The outer tube of a linear actuator encloses the lead screw, keeps the drive nut from turning and carries the bush that guides the push rod. Distances run forward from the face in the socket that the tube screws up to.

- Socket: M33 x 1 thread to 9 mm, then a plain 33.1 mm bore to 14 mm.
- Drive nut: 25.7 mm body with two opposite lugs, 4.8 mm wide and 28.6 mm across. It slides between 0 and 116 mm, and its lugs bring up to 6.4 N m.
- Rod bush: 25.7 mm sleeve from 116 to 130 mm, then an M30 x 1 thread from 130 to 139 mm. A wiper cap covers the end there.
- At full extension the nut can hit the sleeve with 7,200 N, which pulls the tube forward.
- It passes through a 40 mm hole.
- Greased inside, splashed outside.
- 5,000 a year.

Drawn S235 tube comes close to the finished shape, so only the ends are turned. The outside is 33 mm, the size of the socket's thread, and M33 x 1 is cut straight into it. Chrome protects it from splashes.

The 26 mm bore gives the nut's body 0.3 mm of play. Two keyways, 5 mm wide and 1.5 mm deep, take the lugs. They are broached right through, so the tool needs no run-out groove, and about 1.8 mm of wall remains behind them along the plain length.

The front is bored to 30 mm for the bush's thread, and the step at 130 mm sets the bush's depth and so the end of the stroke. The thread relief there, 30.2 mm across, is the thinnest section. When the nut hits the sleeve it carries 7,200 / 139 mm² = 52 N/mm², low enough for mild steel.

The part in CadQuery (millimetres):

```python
"""Outer tube. z runs forward, and the face in the socket that the tube screws up to is at z = 23, not 0."""

import cadquery as cq

NUT_AT = 23
TUBE_D = 33
TUBE_END = 162
TUBE_AT = NUT_AT
TUBE_BORE = 26
KEYWAY_W = 5
KEYWAY_SPAN = 29
MOUTH_D = 30
MOUTH_L = 9
ON_BASE = (True, True, False)


def half(*points):
    """A half section through (diameter, z) points, to be revolved."""
    return cq.Workplane("XZ").polyline([(d / 2, z) for d, z in points]).close()


def band(d0, d1, z0, z1):
    """The half section of a plain ring or groove."""
    return half((d0, z0), (d1, z0), (d1, z1), (d0, z1))


TUBE_ROOT = [(TUBE_D - 1.4, TUBE_AT), (TUBE_D, TUBE_AT + 0.7)]
ROD_BUSH_AT = TUBE_END - MOUTH_L
TUBE_MOUTH = [(MOUTH_D + 0.6, TUBE_END), (MOUTH_D, TUBE_END - 0.3), (MOUTH_D, ROD_BUSH_AT), (TUBE_BORE, ROD_BUSH_AT)]
MOUTH_RELIEF = (MOUTH_D + 0.2, ROD_BUSH_AT, ROD_BUSH_AT + 2)

tube = (
    half((TUBE_BORE, TUBE_AT), *TUBE_ROOT, (TUBE_D, TUBE_END), *TUBE_MOUTH)
    .revolve(360, (0, 0), (0, 1))
    .cut(band(MOUTH_D, *MOUTH_RELIEF).revolve(360, (0, 0), (0, 1)))
    .cut(cq.Workplane("XY").box(KEYWAY_SPAN, KEYWAY_W, TUBE_END, centered=ON_BASE))  # two keyways
)

result = tube
```
